This level plate closes a cleaning robot's inner frame, 915 mm up. Coordinates in mm from the robot's centre; front is −y.

- Four uprights, M6: (±160, −139), (±180, 152).
- Passing through: filler neck, 84 diameter, at (−95, −62); tank, 160 × 200 with 30 corners, at (88, −14). Each needs a rubber seal 2.5 thick.
- Mist pipe, 45 diameter, at (0, 188); tray drain, 16, at (−158, −42).
- M12 aerial and switch: (22, 124), (0, −143).
- Air duct, M4: (−172, 120), (−172, 184).
- Shell blocks, M4 from above: about (±198, −25), (±200, 85).
- Two hinge feet below, 80 wide, M4 at x ±45 and ±95, y 222. Leaning on the open cap puts 24 N·m into them.
- Shells stand at x ±216 and y 245; cables climb ahead of y −163.
- Damp; light; 200 a year.

With so many openings at fixed places, a flat laser-cut plate is the direct answer: every hole comes from one program and no tool has to be paid for. I use 4 mm 5052-H32, anodised against damp.

The thickness follows from threads and cap. The shell blocks' M4 threads are cut in the plate itself and get 5.7 turns. For the cap I count only the 160 mm over the two hinge feet, less their four 4.5 mm holes: 142 × 4² / 6 = 379 mm³, and 24 N·m gives 63 MPa, against a yield near 190.

The neck's opening is 89 mm and the tank's 165 × 205, each with its 2.5 mm for the seal. Between them a bridge of 56 mm remains, and in front of the tank a strip of 43 mm ties the front uprights together.

The outline follows the body's plan 12 mm inside its outer face, so the shells slide past. The front is cut straight at y −160 for the cables, with 30 mm corners.

The part in CadQuery (millimetres):

```python
"""Top deck. x and y are from the robot's centre; z = 0 is the plate's underside, 915 above the floor."""

import math
import cadquery as cq

SIDES = (-1, 1)
CLEAR = {3: 3.4, 4: 4.5, 5: 5.5, 6: 6.6, 8: 9}
HALF = 250
TAIL = 275
REAR_R = 140
SEAM_Y = TAIL - REAR_R
PLATE_T = 4
DRAIN_SEAT = 16
WALL = 3
GLUE = 0.2
WAIST_TOP = 367
BODY_LOW = WAIST_TOP + PLATE_T
BODY_TOP = 945
LEAN_IN = 28
SIDE_DRAFT = 1.2
BODY_FOOT = (HALF, -258, 600, 135, TAIL, REAR_R)  # half width, front, bow, corner, back, rear corner
BODY_RIM = (HALF - LEAN_IN, -248, 245, 150, TAIL - LEAN_IN, REAR_R - LEAN_IN)
LEAN = math.degrees(math.atan(LEAN_IN / (BODY_TOP - BODY_LOW)))
BLOCK_SCREW, BLOCK_Y = 19, (-25, 85)
HINGE_X = 70
HINGE_FOOT_SCREWS = (50, 22)
OUTLET_Y = 188
DUCT_D = 45
TOP_Z = 915
DECK_TOP = TOP_Z + PLATE_T
UPPER_UPRIGHTS = [(s * x, y) for s in SIDES for x, y in ((160, -139), (180, 152))]
TANK_X = 95
RECOVERY_AT = (88, -14)
RECOVERY = (160, 200)
RECOVERY_R = 30
NECK = (-62, 84)
TRAY_DRAIN_AT = (-158, -42)
SEAL_WALL = 2.5
TOP_FRONT = -160
INTAKE_EARS = [(-172, y) for y in (120, 184)]
ANTENNA_AT, CAP_SWITCH_AT = (22, 124), (0, -143)


def sin(degrees):
    return math.sin(math.radians(degrees))


def cos(degrees):
    return math.cos(math.radians(degrees))


def drill(plate, places, d):
    return plate.cut(cq.Workplane("XY").pushPoints(places).circle(d / 2).extrude(PLATE_T))


def plan(sizes, inset=0, draft=SIDE_DRAFT):
    """A level section of the body: bowed front, round corners, sides that narrow toward the front by draft."""
    half, front, bow, corner, back, rear = (v - inset * k for v, k in zip(sizes, (1, -1, 1, 1, 1, 1)))
    hub_x, hub_y, eye_y = half - rear, back - rear, front + bow
    across = hub_x * cos(draft) - hub_y * sin(draft)
    turn = math.degrees(math.asin((across + rear - corner + eye_y * sin(draft)) / (bow - corner))) - draft
    right = [
        (bow * sin(turn), eye_y - bow * cos(turn)),
        (
            (bow - corner) * sin(turn) + corner * cos(draft),
            eye_y - (bow - corner) * cos(turn) - corner * sin(draft),
        ),
        (hub_x + rear * cos(draft), hub_y - rear * sin(draft)),
        (hub_x, back),
    ]
    left = [(-x, y) for x, y in right]
    return (
        cq.Workplane("XY")
        .moveTo(*left[0])
        .threePointArc((0, front), right[0])
        .radiusArc(right[1], -corner)
        .lineTo(*right[2])
        .radiusArc(right[3], -rear)
        .lineTo(*left[3])
        .radiusArc(left[2], -rear)
        .lineTo(*left[1])
        .radiusArc(left[0], -corner)
        .close()
    )


def body_at(z):
    return [a + (b - a) * (z - BODY_LOW) / (BODY_TOP - BODY_LOW) for a, b in zip(BODY_FOOT, BODY_RIM)]


def side_x(y, z, depth=0):
    """How far out the body's flat side is, depth under its face."""
    sizes = body_at(z)
    return sizes[0] - sizes[5] + (sizes[5] + (y - SEAM_Y) * sin(SIDE_DRAFT) - depth / cos(LEAN)) / cos(SIDE_DRAFT)


def back_y(z, depth=0):
    """How far back the body's flat back is, depth under its face."""
    return body_at(z)[4] - depth / cos(LEAN)


FILLER = (-TANK_X, NECK[0])
BLOCK_SCREWS = [
    (s * (side_x(y, DECK_TOP, WALL + GLUE) - BLOCK_SCREW * cos(SIDE_DRAFT)), y + BLOCK_SCREW * sin(SIDE_DRAFT))
    for s in SIDES
    for y in BLOCK_Y
]
HINGE_FOOT_Y = back_y(TOP_Z - PLATE_T / 2, WALL + PLATE_T / 2)
HINGE_FOOT_HOLES = [
    (s * HINGE_X + i * HINGE_FOOT_SCREWS[0] / 2, HINGE_FOOT_Y - HINGE_FOOT_SCREWS[1]) for s in SIDES for i in SIDES
]

# the plate, cut straight at the front
deck = plan(body_at(DECK_TOP), WALL + 9).extrude(PLATE_T)
deck = deck.cut(cq.Workplane("XY").center(0, TOP_FRONT - 100).rect(2 * HALF, 200).extrude(PLATE_T))
deck = deck.edges("|Z").edges("<Y").fillet(30)

# openings round the filler neck and the recovery tank
deck = drill(deck, [FILLER], NECK[1] + 2 * SEAL_WALL)
recovery = (
    cq.Workplane("XY")
    .center(*RECOVERY_AT)
    .rect(*[v + 2 * SEAL_WALL for v in RECOVERY])
    .extrude(PLATE_T)
    .edges("|Z")
    .fillet(RECOVERY_R + SEAL_WALL)
)
deck = deck.cut(recovery)

deck = drill(deck, [(0, OUTLET_Y)], DUCT_D + 1)
deck = drill(deck, UPPER_UPRIGHTS, CLEAR[6])
deck = drill(deck, BLOCK_SCREWS, 4)
deck = drill(deck, [TRAY_DRAIN_AT], DRAIN_SEAT)
deck = drill(deck, HINGE_FOOT_HOLES + INTAKE_EARS, CLEAR[4])
deck = drill(deck, [ANTENNA_AT, CAP_SWITCH_AT], 12.2)

result = deck
```
